- Hangs an operator's wrist from the tip of a lifting arm.
- Above: two tails of 38 mm webbing, side by side, ending 63 mm under the cuff's axis. The strap is sewn in between them.
- The tip slopes by about 25° in use, but the strap must hang plumb.
- Below: a wrist about 80 mm wide in a jacket sleeve, its underside 190 to 220 mm under the cuff's axis. A 5 mm foam pad is sewn inside.
- Load: 74 N for hours on end, 172 N in a proof test.
- Pressure on the wrist no more than about 15 kPa.
- Sweat; must not fray. Two per product, 60 products a year.

For 15 kPa, 74 N needs 60 x 80 mm of wrist, so the strap is 60 mm wide at the bottom. Between the tails it has to be narrower than their 38 mm, so the ends are 25 mm wide. Sewn in aslant to hang plumb, each end still stands about 9 mm out past the tails' edge at its low corner, so the stitching must keep to the cloth that lies between the tails, about five sixths of the lap.

One flat strip does both. It is about 428 mm long, with a 40 mm lap at each end, and it widens evenly down both legs. It reaches full width 15 mm before the loop's round begins. The loop has a 46 mm radius inside, which leaves 82 mm across once the foam is in, and its bottom hangs 206 mm under the axis.

I cut it hot from 1.5 mm coated cloth, which seals the edges. In the proof test each end carries 86 N. The legs lean 32° from plumb, so each pulls 102 N on its narrow top of 25 x 1.5 mm, or 2.7 MPa.

CAD program (FreeCAD, mm):

```python
"""Hand strap. Zero is the middle of the cuff, on its axis: x across, y up and square to the axis, z along it out of the tube.
The axis rises by 25 degrees, so plumb lies 25 degrees off -y, toward -z. The loop's plumb line meets the axis at z = 14."""

from math import asin, atan2, cos, hypot, pi, sin, sqrt, tan
import FreeCAD as App
import Part
from FreeCAD import Vector

LOOP_W, LOOP_NECK, LOOP_DROP, LOOP_R, LOOP_LAP = 25, 72, 160, 46, 40
SLING_W = 60
SLING_LIP = 15
WEB_T = 1.5
TIP_RISE = 25
LOOP_LINE = 14


def polar(centre, r, angle):
    return centre + Vector(cos(angle), sin(angle), 0) * r


def arc(centre, r, a, b):
    """An arc about z, from angle a to angle b."""
    return Part.Arc(*[polar(centre, r, angle) for angle in (a, (a + b) / 2, b)]).toShape()


def line(a, b):
    return Part.LineSegment(a, b).toShape()


def extruded(edges, way):
    return Part.Face(Part.Wire(edges)).extrude(way)


def hand_strap():
    """The wrist loop: one straight strip, whose two narrow ends are sewn in aslant so that it hangs plumb under the rising tip."""
    neck_r, drop = 6, LOOP_DROP - LOOP_NECK
    neck, radii = neck_r + WEB_T + 0.025, LOOP_R + WEB_T + neck_r
    lean, run = asin(radii / hypot(drop, neck)) - atan2(neck, drop), sqrt(drop**2 + neck**2 - radii**2)

    # The lap and the bend below it, with plumb along -y and the width along z
    centre = Vector(neck, -LOOP_NECK, -LOOP_W / 2)
    outer, inner = neck_r + WEB_T, neck_r
    lap = Vector(0, LOOP_LAP, 0)
    a, b = pi, pi + lean
    end = extruded([
        line(polar(centre, outer, a) + lap, polar(centre, outer, a)),
        arc(centre, outer, a, b),
        line(polar(centre, outer, b), polar(centre, inner, b)),
        arc(centre, inner, b, a),
        line(polar(centre, inner, a), polar(centre, inner, a) + lap),
        line(polar(centre, inner, a) + lap, polar(centre, outer, a) + lap),
    ], Vector(0, 0, LOOP_W))

    # The straight leg, which flares from the strap's width to the sling's
    start = polar(Vector(neck, -LOOP_NECK, 0), outer, b)
    way, normal = Vector(sin(lean), -cos(lean), 0), Vector(cos(lean), sin(lean), 0)
    corner_r, wide = 20, run - SLING_LIP
    flare = atan2((SLING_W - LOOP_W) / 2, wide - 2)
    x, y = wide + corner_r * tan(flare / 2), SLING_W / 2 - corner_r

    def at(s, w):
        return start + way * s + Vector(0, 0, w)

    def edge(side):
        """One long edge of the leg, from the neck to the loop."""
        p = [at(0, side * LOOP_W / 2), at(2, side * LOOP_W / 2)]
        q = [at(x - corner_r * sin(t), side * (y + corner_r * cos(t))) for t in (flare, flare / 2, 0)]
        return [line(*p), line(p[1], q[0]), Part.Arc(*q).toShape(), line(q[2], at(run, side * SLING_W / 2))]

    leg = extruded([
        *edge(1),
        line(at(run, SLING_W / 2), at(run, -SLING_W / 2)),
        *reversed(edge(-1)),
        line(at(0, -LOOP_W / 2), at(0, LOOP_W / 2)),
    ], normal * WEB_T)

    # The round of the loop
    centre = Vector(0, -LOOP_DROP, -SLING_W / 2)
    outer, inner = LOOP_R + WEB_T, LOOP_R
    a, b = lean, -pi - lean
    loop = extruded([
        arc(centre, outer, a, b),
        line(polar(centre, outer, b), polar(centre, inner, b)),
        arc(centre, inner, b, a),
        line(polar(centre, inner, a), polar(centre, outer, a)),
    ], Vector(0, 0, SLING_W))

    others = [shape.mirror(Vector(0, 0, 0), Vector(1, 0, 0)) for shape in (end, leg)]
    strap = loop.multiFuse([end, leg, *others]).removeSplitter()
    place = App.Placement(Vector(0, 0, LOOP_LINE), App.Rotation(Vector(1, 0, 0), TIP_RISE))
    return strap.transformed(place.toMatrix())


result = hand_strap()
Part.show(result)
```
